The belt case at each end of a soil tiller rubs along the earth. Its flat cover, 8 mm thick, needs a facing where the soil presses hardest.

Datum: the rotor's axis, x forward, z up.

- The facing is welded to the cover's outside. The cover's lower edge is at z = -178.
- Screw heads, 16 mm across flats, must stay free for a socket at (-501, -63), (201, -47), (188, -157) and (25, 362).
- An inspection hatch above reaches down to z = 317.
- The rotor throws soil within 440 mm of its axis.
- Transport width allows 15 mm on the cover at most.
- Both ends of the tiller use it. Eight a year.

Rubbing soil asks for hardness, so this is wear steel of 450 HB, cut flat by laser. At 10 mm it is thicker than the cover it protects and stays inside the 15 mm allowed.

It covers x from -470 to 175 and z from -168 to 227, low on the case where the soil lies. The lower edge stops 10 mm above the cover's, which leaves a ledge for the weld. The ends keep over 30 mm from the screws' centres, enough for a socket, and the top stays 90 mm under the hatch. The upper corners are cut off at a slant and rounded by 30 mm.

A plate this size, welded only at its rim, could drum and lift in the middle. Five slanting slots, 130 x 30 mm, give edges there that can be welded to the cover too. The piece is flat and has no countersinks, so it fits either end when turned over.

CAD program (build123d, mm):

```python
"""Wear plate. Takes the rub of the soil on the belt case.

The sketch's x points forward and its y up; the rotor's axis lies at (2860, 1073). z = 0 is the middle of the plate's thickness.
"""

from build123d import *

T = 10  # armour, wear steel 450 HB
TOOL_BASE = 895
CUT = Mode.SUBTRACT


def outline(*points, mode=Mode.ADD):
    """A closed outline; a third number rounds that corner."""
    face = Face(Wire.make_polygon([p[:2] for p in points]))
    if face.normal_at().Z < 0:
        face = Face(Wire.make_polygon([p[:2] for p in reversed(points)]))
    for radius in sorted({p[2] for p in points if len(p) > 2}):
        corners = [Vector(p[:2]) for p in points if p[2:] == (radius,)]
        face = face.fillet_2d(radius, [v for v in face.vertices() if any((v.center() - c).length < 1e-6 for c in corners)])
    add(face, mode=mode)


with BuildPart() as part:
    with BuildSketch():
        outline((2390, TOOL_BASE + 10, 15), (3010, TOOL_BASE + 10, 15), (3035, 1115, 30), (2925, 1300, 30), (2700, 1300, 30), (2390, 1120, 30))
        with Locations(*[(2500 + 105 * k, 1030) for k in range(5)]):
            SlotOverall(130, 30, rotation=60, mode=CUT)
    extrude(amount=T / 2, both=True)

result = part.part
```
